In the two largest joints of a robot arm this body ties motor and reducer to the arm link, with 70 N m at peak; 120 a year. Depths count from the link's face, which is 80 mm across with a 66 mm bore and eight M3 threads on 72 mm; the turning part of the next link begins 5.5 mm above that face. The reducer has a 60 mm case that seats 14 mm deep, held by eight M3 × 35 screws on 54 mm through 30.5 mm of case, and its grease and outside dust must be kept apart by a 60 × 1 mm O-ring; behind it come a 21 × 4 mm rotor bearing that is bonded in, a 58 mm stator 20 mm long, and an end shield at 41 mm with three M2 screws on 61.6 mm.

Motor, bearing and reducer must share one axis, so all their seats go in one turned piece of 6061-T6, made from both ends and anodised.

A web 5 mm thick divides it. The reducer sits on one side, the stator on the other, and the rotor bearing in the web's bore. That bore is 21.02 mm, which leaves a film for retaining compound, and a lip stops the bearing toward the reducer. The reducer's screws end in the web with 4.5 mm of thread. At 70 N m each carries 70 / 0.027 / 8 = 324 N across.

The flange is 5 mm thick and leaves 0.5 mm to the turning link. Its eight screw heads are sunk 3.1 mm in 6.4 mm counterbores, which leaves 0.8 mm to the rim. The O-ring's groove lies in the 60 mm bore inside them.

Round the stator the wall is 4 mm, enough for the M2 threads. The outside, 65.97 mm, slides into the link.

The part in OpenSCAD (millimetres):

```openscad
// Joint housing 17. Its flange is the dark ring at the seam.

$fn = 96;
eps = 0.01;

LEAD_IN = 0.4;
PITCH = 0.4;  // of M2
CLEAR = 3.4;  // for M3
FLANGE_T = 5;
ROTOR_BEARING = [15, 21, 4, 17.9];  // 6702-2RS: bore, outside, width, inner ring
BEARING_WEB = 5;
BEARING_BOND = 0.02;
SHIELD_ANGLES = [30, 150, 270];

// The joint's z runs toward the output, from the face of the link that its housing is screwed to.
link_d = 80;
seat_d = 66;
flange_pcd = 72;
flange_screw = 3;
counterbore_d = 6.4;
gear_d = 60;
gear_z = -14;
gear_pcd = 54;
gear_screw = 3;
screws = 8;  // in the flange and in the output
stator_d = 58;
stator_l = 20;

case_d = stator_d + 8;
stator_z = gear_z - BEARING_WEB;
shield_z = stator_z - stator_l - 2;
shield_pcd = case_d - 4.4;

r = link_d / 2;
seat = seat_d / 2 - 0.015;
gear = gear_d / 2;
bearing = (ROTOR_BEARING[1] + BEARING_BOND) / 2;
lip = stator_z + ROTOR_BEARING[2];
groove = [[gear, 4.2], [gear + 0.8, 4.2], [gear + 0.8, 2.8], [gear, 2.8]];  // for a 1 mm O-ring

// Places on a pitch circle. Under: they face -z.
module circle_of(pcd, angles, z = 0, under = false) {
    for (a = angles)
        rotate(a) translate([pcd / 2, 0, z]) rotate([under ? 180 : 0, 0, 0]) children();
}

// A plain hole down through a wall of the given depth.
module hole(d, depth) {
    translate([0, 0, -depth - eps]) cylinder(d = d, h = depth + 2 * eps);
}

// A tapped hole, drilled three pitches deeper, with the drill's point.
module blind_thread(d, depth) {
    core = (d - PITCH) / 2;
    floor_z = -depth - 3 * PITCH;
    rotate_extrude()
        polygon([[0, eps], [d / 2, eps], [d / 2, -depth], [core, -depth],
                 [core, floor_z], [0, floor_z - core * tan(20)]]);
}

module body() {
    rotate_extrude($fn = 288)
        polygon(concat(
            [[stator_d / 2, shield_z + 0.3], [stator_d / 2 + 0.3, shield_z],
             [seat - LEAD_IN, shield_z], [seat, shield_z + LEAD_IN],
             [seat, 0],
             [r - 0.2, 0], [r, 0.2],
             [r, FLANGE_T - 0.2], [r - 0.2, FLANGE_T],
             [gear + 0.3, FLANGE_T], [gear, FLANGE_T - 0.3]],
            groove,
            [[gear, gear_z], [bearing - 1, gear_z], [bearing - 1, lip], [bearing, lip],
             [bearing, stator_z + 0.3], [bearing + 0.3, stator_z],
             [stator_d / 2, stator_z]]));
}

difference() {
    body();

    circle_of(flange_pcd, [for (k = [0 : screws - 1]) (k + 0.5) * 360 / screws], FLANGE_T) {
        hole(CLEAR, FLANGE_T);
        translate([0, 0, -flange_screw - 0.1])
            cylinder(d = counterbore_d, h = flange_screw + 0.1 + eps);
    }

    circle_of(gear_pcd, [for (k = [0 : screws - 1]) k * 360 / screws], gear_z)
        hole(gear_screw, BEARING_WEB);

    circle_of(shield_pcd, SHIELD_ANGLES, shield_z, under = true)
        blind_thread(2, 6);
}
```
